An air cylinder slides a gripping head sideways by pushing and pulling on a lug that stands on the head's carrier plate, welded to it. Design the lug. The cylinder's axis is level, 98.3 mm above the plate's top. On the rod is a self-aligning coupler, 45 mm in diameter. It ends in a hexagon, 30 mm across flats, whose M16 stud goes through the lug and takes a nut on the other side. The hexagon's face must bear fully on the lug. The cylinder gives 1,178 N in either direction at most, and its own cushions end the stroke. The lug passes between two beams 297 mm apart. Twelve are needed a year.

The rod pushes square to the lug's face, so the lug bends like a post fixed at its foot, and its width should follow the moment. It is 100 mm wide at the plate and 50 at the top, 123.3 mm up.

Laser-cut S235, 12.7 thick, is enough: 1,178 N x 98.3 mm = 116 N m at the foot, over 100 x 12.7²/6 = 2,690 mm³, is 43 N/mm². The moment falls faster than the width, so the foot stays the worst place.

At the hole the lug is still 60 mm wide, and 25 mm stands above the centre, so the coupler's hexagon, 34.6 mm across its corners, bears all round. The hole is 17.5 mm for the M16 stud. The coupler takes up misalignment, so the hole needs no finer work than the laser's.

The model, in CadQuery:

```python
"""Spread lug, drawn lying flat: its foot, on the plate's top, is at y = 0, and its height runs along y."""

import cadquery as cq

T13 = 12.7
SKIM = 1
CLEAR = {5: 5.5, 6: 6.6, 8: 9, 10: 11, 12: 13.5, 16: 17.5, 20: 22, 24: 26}  # ISO 273
FRAME_BEAM = (76.2, 101.6)
FRAME_TOP = 3105
FRAME_LOW = FRAME_TOP - FRAME_BEAM[1]
GUIDE_RAIL = dict(length=760, width=28, height=26, waist=20.5, pitch=80, total=45, gap=6, block=60, steel=70, caps=97.4, holes=40)  # size 30
SADDLE_TOP = FRAME_LOW - T13 - GUIDE_RAIL["total"]
SADDLE_BACK = SADDLE_TOP + SKIM
SPREAD_Z = 3045

high = SPREAD_Z - SADDLE_BACK

result = (
    cq.Workplane("XY")
    .polyline([(-50, 0), (50, 0), (25, high + 25), (-25, high + 25)])
    .close()
    .moveTo(0, high)
    .circle(CLEAR[16] / 2)
    .extrude(T13)
)
```
